A fused-silica sample line, 0.36 mm thick, climbs from a valve to the side of an instrument. It breaks if it is snagged by a hand, so a small post leads it up the wall. 200 a year.

Datum: the front of a 1.5 mm steel wall, midway between two 3.4 mm holes that lie 12 mm apart, one above the other.
- The line runs vertically, 12.5 mm in front of the wall.
- It is threaded through with its end sleeve on, which is 1.6 mm across.
- The line must be free to slide lengthwise.
- A hand may knock the post or tug the line, say 10 N.
- The place is wiped with 70% ethanol, so no sharp edges towards the user.

A short piece of 6061 flat bar, milled, does this. It stands 15 mm off the wall, is 10 wide and 22 tall, and its front is a full 5 mm radius, so a hand or cloth slides off.

The line's hole runs the whole 22 mm, 12.5 from the wall. At 2 mm it passes the 1.6 sleeve with 0.2 all round and leaves the thin line free. In front of it stay 1.5 mm of metal. A 3 mm eye opens from the front into the hole, 4.5 above the middle.

Two M3 threads in the back, 12 apart, take screws from behind the wall, so the front stays plain and the post cannot turn. They are drilled 8 deep, which leaves 3.5 mm before the line's hole.

Left square, the rims of the two ends and of the eye would be sharp edges towards the user, and the mouths of the line's hole could scratch the line as it slides. So the ends' rims and the mouths are broken by 0.3 mm, which leaves 0.9 of flat between them at the front. The eye has a 90 degree countersink, 4.3 across: on the round nose it takes 0.3 off the rim at the sides and 0.65 above and below. Inside, the eye cuts across the line's hole and leaves sharp edges there too; these are brushed smooth, right out through both mouths.

CAD program (FreeCAD, mm):

```python
"""Guide post. The origin is the nose's centre, 10 mm in front of the brief's datum; x points away from the wall, y up."""

import FreeCAD as App
import Part
from FreeCAD import Vector

X, Y = Vector(1, 0, 0), Vector(0, 1, 0)
PITCH = {2.5: 0.45, 3: 0.5, 4: 0.7, 5: 0.8, 6: 1}
DEEP = {3: 7, 4: 9.5}
POST_L, POST_BACK, POST_HOLE, POST_SCREWS = 22, 10, (2.5, 2), (-6, 6)  # the hole: off the nose's centre, across
POST_EYE_Y, POST_EYE = 4.5, (3, 3.5)  # across, deep
POST_EYE_SINK, BREAK = 4.3, 0.3  # the eye's 90 degree countersink, across at the nose's front; the break of the other rims
PIVOT_R = 5


def holes(shape, points, way, d, depth):
    for p in points:
        shape = shape.cut(Part.makeCylinder(d / 2, depth, Vector(*p), way))
    return shape


def tapped(shape, points, way, d, depth=None):
    """Blind threads, drilled two pitches deeper."""
    depth = depth or DEEP[d]
    shape = holes(shape, points, way, d, depth)
    return holes(shape, points, way, d - PITCH[d], depth + 2 * PITCH[d])


def nosed_bar(behind, length):
    """A bar along y with a round nose about the origin."""
    y = -length / 2
    low, high = Vector(0, y, -PIVOT_R), Vector(0, y, PIVOT_R)
    nose = Part.Arc(low, Vector(PIVOT_R, y, 0), high).toShape()
    back = Part.makePolygon([high, Vector(-behind, y, PIVOT_R), Vector(-behind, y, -PIVOT_R), low])
    profile = Part.Face(Part.Wire([nose] + back.Edges))
    return profile.extrude(Vector(0, length, 0))


post = nosed_bar(POST_BACK, POST_L)
post = holes(post, [(POST_HOLE[0], -POST_L / 2, 0)], Y, POST_HOLE[1], POST_L)
# the rims of both ends and the mouths of the line's hole
post = post.makeChamfer(BREAK, [e for e in post.Edges if abs(e.CenterOfMass.y) > POST_L / 2 - BREAK])
# the eye's drill and countersink start 1 mm clear of the nose; the edges inside, where the eye meets the line's hole, are brushed smooth
post = holes(post, [(PIVOT_R + 1, POST_EYE_Y, 0)], Vector(-1, 0, 0), POST_EYE[0], POST_EYE[1] + 1)
sink = POST_EYE_SINK / 2 + 1
post = post.cut(Part.makeCone(sink, 0, sink, Vector(PIVOT_R + 1, POST_EYE_Y, 0), Vector(-1, 0, 0)))
post = tapped(post, [(-POST_BACK, y, 0) for y in POST_SCREWS], X, 3)

result = post.removeSplitter()
Part.show(result)
```
